Each module has three M8 x 1 barrel sensors that look through lengthwise slots, 9 mm high, in its side wall, and each needs a mount that can be slid along and locked. Heights are from the module's underside: the sensor's axis is 40 mm up, and a slot for M3 nuts, with a 3.5 mm mouth, runs along the wall at 29.5 mm. The wall is flat from 23 to 44.5 mm and bevelled above, the carriage's wings pass at 50 mm, and two sensors stand only 30 mm apart. The load is the sensor's own weight and a tug on its lead; 3,000 a year.

The sensor has its own thread, so a flat plate with one tapped hole can hold it and set its depth. At 4 mm thick, S235 steel gives four turns of M8 x 1, and a lock nut secures the setting.

The plate is laser-cut, drilled, tapped and zinc plated. Two 3.4 mm holes, 20 mm apart and 10.5 mm below the sensor, take the M3 screws into the slot. Two screws stop the plate from turning when the lead is pulled.

Its width is 28 mm, so neighbours 30 mm apart keep a 2 mm gap. It reaches from 25 to 47 mm up, so it rests on the flat part of the wall below the sensor's slot, from 25 to 35.5 mm, with the M3 screws pulling inside that strip. Above, it spans the sensor's slot, overhangs the bevel by 2.5 mm and stays 3 mm under the passing wings.

CAD program (OpenSCAD, mm):

```openscad
// Sensor holder. The origin lies on the sensor's axis, at the wall's face;
// y points down and z out of the wall.

$fn = 96;
eps = 0.01;

SLOT_Z = 29.5;
SENSOR_Z = 40;
SENSOR_D = 8;
HOLDER_W = 28;
HOLDER_H = 22;
HOLDER_T = 4;
HOLDER_TOP = 7;
HOLDER_PITCH = 20;
HOLDER_R = 2;
HOLE_D = 3.4;

module rectangle(width, low, high, radius) {
    offset(r = radius)
        translate([-width / 2 + radius, low + radius])
            square([width - 2 * radius, high - low - 2 * radius]);
}

module drill(d, depth) {
    translate([0, 0, -eps])
        cylinder(d = d, h = depth + 2 * eps);
}

difference() {
    linear_extrude(HOLDER_T)
        rectangle(HOLDER_W, -HOLDER_TOP, HOLDER_H - HOLDER_TOP, HOLDER_R);

    drill(SENSOR_D, HOLDER_T);

    for (s = [-1, 1])
        translate([s * HOLDER_PITCH / 2, SENSOR_Z - SLOT_Z, 0])
            drill(HOLE_D, HOLDER_T);
}
```
